- Joins a robot's upper arm tube to its elbow housing, so that the arm can be parted there for service.
- Datum: the flat housing face, which the tube's end also meets.
- Housing: a 64 mm centring bore; twelve M3 threads on a 76 mm circle, at 15° and every 30° on; a 4 mm dowel at 0° on the same circle, standing out 8 mm.
- Tube: 82 mm bore; twelve countersunk holes for M3, 12 mm from the datum, at 0° and every 30° on.
- Load: 107 N m of bending at the elbow drive's peak.
- A harness passes through the middle, and its service loop lies in the tube beyond; leave at least 50 mm free.
- Indoors, covered by the tube.
- 800 a year.

Two screw circles at right angles have to share one ring, so its section is thick: 81.92 mm outside, 58 mm bore, 18 mm long. It is turned from 6061-T6 tube, then drilled and tapped; all its faces are round or flat.

- A 2.5 mm high pilot of 63.96 mm centres it in the housing. The outside has 0.08 mm of play in the tube.
- The axial screws pass through 3.4 mm holes. At 107 N m the hardest-pulled one takes about 2 × 107 / (12 × 0.038) = 470 N.
- The radial M3 threads run through the full 12 mm wall, midway between the axial holes.
- The dowel hole lies under one radial thread. It ends 8.8 mm deep with its pilot drilling, which leaves 1.7 mm between them if the bottom is flat. The point of a 118° drill goes 1.2 mm deeper and leaves about 0.5 mm, so the drill's depth must be held.
- A 1 mm chamfer at the inner end leads the tube on and keeps the harness off a sharp edge.

CAD program (build123d, mm):

```python
"""Elbow spigot."""

import math
from collections import namedtuple
from build123d import *

SLIP = 0.04
LEAD = 0.4
PITCH = {1.6: 0.35, 2: 0.4, 2.5: 0.45, 3: 0.5, 4: 0.7, 5: 0.8, 6: 1}
CLEAR = {1.6: 1.8, 2: 2.4, 2.5: 2.9, 3: 3.4, 4: 4.5, 5: 5.5, 6: 6.6}
DOWEL_D = 4
DOWEL_LENGTH = 12
DOWEL_IN_LINK = 4
BOARD_T = 1.6
PILOT_H = 2.5
SEAL_W = 2.5
SHIELD_T = 6
BELL_SPIGOT = 1.5
BELL_FLANGE_T = 3
BELL_WALL = 3
TUBE_BEARING_W = 4
HUB_TOP = 11.2
CLUTCH_SPRING_H = 1.6
TRACK_T = 1.5
READ_GAP = 1.3
ENCODER_HUB_T = 5
ENCODER_HUB_LIP = 0.8
OUTPUT_SHIM = (5.1, 5.95, 0.9)
PILLAR_LOW = 14
TUBE_BEARING_Z = HUB_TOP - TUBE_BEARING_W
ENCODER_HUB_Z = PILLAR_LOW + BOARD_T + READ_GAP + TRACK_T
CAP_SCREW_IN = 4


class JointSize:
    """One of the two sizes of joint."""

    def __init__(self, name, **sizes):
        self.name = name
        vars(self).update(sizes)
        self.skirt_r = self.reducer_r + 1
        self.seal_r = self.reducer_r + SEAL_W
        self.circle_r = self.reducer_r - 3
        self.bell_r = self.stator_r + BELL_WALL
        self.lug_r = self.bell_r + 4
        self.web_r = self.bell_r + SLIP / 2
        self.stator_z = self.reducer_top + SHIELD_T + BELL_SPIGOT
        self.web_z = self.stator_z + BELL_FLANGE_T
        self.bush_z = self.tube_foot - 1
        self.tube_top = self.bell_top + ENCODER_HUB_Z + ENCODER_HUB_T - ENCODER_HUB_LIP - OUTPUT_SHIM[2]
        self.shaft_top = self.bell_top + TUBE_BEARING_Z - 0.5
        self.cap_circle_r = self.r - CAP_SCREW_IN
        self.clutch_fitted = CLUTCH_SPRING_H - (self.clutch_springs - 1) * self.clutch_strip  # they nest, so their forces add


LARGE = JointSize(
    "Large", r=45, axis_z=64, branch=54, top=111, ring_w=9,
    bore_r=41, reducer_r=41, ring_top=15, reducer_top=29.5, race_r=31.5, race_depth=2.5, spline_r=35, spline_circle_r=31, flexspline_r=24.6,
    pilot_r=32, spigot_r=31.5, tube_foot=-2, hub_top=3.2, stator_r=30, rotor_r=18.5, stack=24, bell_top=75.5,
    screws=12, screw_length=22, spline_screws=16, spline_screw_length=16, spline_thread=6.3,
    dowel_angle=0, notch_angle=1, lug_angles=(16, 76), lug_dowel_angle=136, lug_screw=4, lug_hole=4.3, web_face_r=41.2,
    rated=61, peak=107, motor_torque=0.85, amps=5.3, stator_grams=350, rotor_grams=145,
    clutch_springs=2, clutch_strip=0.35, clutch_force=55, clutch_free=2.9, clutch_grams=0.55)
SPIGOT_L = 18
RADIAL_SCREWS = 12
DOWN = (Align.CENTER, Align.CENTER, Align.MAX)


def polar(r, angle):
    return r * math.cos(math.radians(angle)), r * math.sin(math.radians(angle))


def circle_of(r, count, start=None):
    """Evenly spaced spots; unless a start is given they straddle the x axis."""
    return [polar(r, (180 / count if start is None else start) + 360 * k / count) for k in range(count)]


def chamfered(points):
    """An outline whose corners (a, b, chamfer) are broken by that much."""
    out = []
    for k, p in enumerate(points):
        if len(p) == 2:
            out.append(p)
            continue
        for q in (points[k - 1], points[(k + 1) % len(points)]):
            share = p[2] / math.dist(p[:2], q[:2])
            out.append((p[0] + (q[0] - p[0]) * share, p[1] + (q[1] - p[1]) * share))
    return out


def half_section(points):
    """The sketch of a round piece, from corners (r, z) or (r, z, chamfer)."""
    with BuildSketch(Plane.XZ) as sketch:
        with BuildLine():
            Polyline(*chamfered(points), close=True)
        make_face()
    return sketch.sketch


def below(z):
    return Plane((0, 0, z), x_dir=(1, 0, 0), z_dir=(0, 0, -1))


def beside(r, angle, z):
    """The plane that touches a cylinder at this angle and height; its x points up."""
    return Plane((*polar(r, angle), z), x_dir=(0, 0, 1), z_dir=(*polar(1, angle), 0))


Holes = namedtuple("Holes", "kind face spots d depth through pitch", defaults=(0, False, None))


def pilot_of(holes):
    """Diameter and depth that are drilled before tapping or reaming."""
    if holes.kind == "tap":
        pitch = holes.pitch or PITCH[holes.d]
        return holes.d - pitch, holes.depth + 2 * pitch
    return holes.d - 0.2, holes.depth + 0.6


def drill(*patterns):
    """Cuts hole patterns in the part that is being built."""
    for holes in patterns:
        with Locations(*[holes.face.location * Pos(*spot) for spot in holes.spots]):
            if holes.kind == "sink":
                Cone(0, holes.d / 2, holes.d / 2, align=DOWN, mode=Mode.SUBTRACT)
                continue
            Cylinder(holes.d / 2, holes.depth, align=DOWN, mode=Mode.SUBTRACT)
            if holes.kind in ("tap", "ream") and not holes.through:
                d, depth = pilot_of(holes)
                Cylinder(d / 2, depth, align=DOWN, mode=Mode.SUBTRACT)


def output_spots(s):
    """The screws between a joint and its link; they straddle its dowel."""
    return circle_of(s.circle_r, s.screws, s.dowel_angle + 180 / s.screws)


LINK_PILOT_R = LARGE.pilot_r - SLIP / 2
LINK_BORE_R = LARGE.pilot_r - 3
RADIAL_ANGLES = [360 * k / RADIAL_SCREWS for k in range(RADIAL_SCREWS)]
RADIAL_FROM_END = 12
SPIGOT_R = LARGE.bore_r - SLIP
SPIGOT_PROFILE = [(LINK_BORE_R, -PILOT_H, LEAD), (LINK_PILOT_R, -PILOT_H, LEAD), (LINK_PILOT_R, 0), (SPIGOT_R, 0, LEAD), (SPIGOT_R, SPIGOT_L, 1), (LINK_BORE_R, SPIGOT_L, 1)]
SPIGOT_HOLES = [Holes("drill", below(0), output_spots(LARGE), CLEAR[3], SPIGOT_L, True),
                Holes("ream", below(0), [(LARGE.circle_r, 0)], DOWEL_D + 0.05, DOWEL_LENGTH - DOWEL_IN_LINK + 0.2)]
SPIGOT_RADIAL_HOLES = [Holes("tap", beside(SPIGOT_R, a, RADIAL_FROM_END), [(0, 0)], 3, 12, True) for a in RADIAL_ANGLES]

with BuildPart() as spigot:
    revolve(half_section(SPIGOT_PROFILE), Axis.Z)
    drill(*SPIGOT_HOLES, *SPIGOT_RADIAL_HOLES)

result = spigot.part
```
